In our drone's propeller hub two flat plates hold the blades between them. This part sits in the middle and keeps the plates 13 mm apart, the same as the sleeves on the two blade bolts, 40 mm either side of the shaft.

Measured from the shaft's axis: an 8 mm spigot on the motor comes up through the centre and aligns the stack. Four M4 screws pass through at ±8 by ±7 mm into the motor. The blades fold by up to 110° either way. Their round ends come to 20 mm from the axis, and at full fold the straight sides next to these come to 17.6 mm; neither must touch.

The motor gives up to 16.5 N m and the rotor lifts 340 N, at 3,600 rpm. Spray mist reaches it. Yearly need: 8,000.

A round part with two parallel faces is quickest turned from bar. I use 6061-T6, which is light and takes anodising against the spray.

The height is 13 mm, since spacer and sleeves must bear on the plates together. At 32 mm diameter it leaves 40 mm × sin 110° − 20 mm − 16 mm = 1.6 mm to the blades at full fold, and still has about 3.3 mm of metal outside the screw holes. The 8.1 mm bore runs on the motor's spigot and keeps the stack central.

The screw holes are 4.2 mm. They lie 10.6 mm from the axis, so even if the plates' friction did nothing, each screw would see 16.5 N m / (4 × 10.6 mm) = 390 N. Chamfers of 0.5 mm on the outer rims keep burrs there from holding the plates apart. The five holes are drawn with sharp mouths, so these must be deburred on both faces.

The part in FreeCAD (millimetres):

```python
"""Hub spacer."""

import FreeCAD as App
import Part
from FreeCAD import Vector

SPACER_D = 32
SPACER_H = 13
PILOT_D = 8
HUB_SCREWS = [(x, y) for x in (-8, 8) for y in (-7, 7)]

PIN_CHAMFER = 0.5
SPACER_HOLES = [Part.makeCylinder(4.2 / 2, SPACER_H + 2, Vector(x, y, -1)) for x, y in HUB_SCREWS]

spacer = Part.makeCylinder(SPACER_D / 2, SPACER_H)
rims = [e for e in spacer.Edges if isinstance(e.Curve, Part.Circle)]
spacer = spacer.makeChamfer(PIN_CHAMFER, rims)
pilot = Part.makeCylinder((PILOT_D + 0.1) / 2, SPACER_H + 2, Vector(0, 0, -1))
spacer = spacer.cut([pilot, *SPACER_HOLES])

result = spacer
Part.show(result)
```
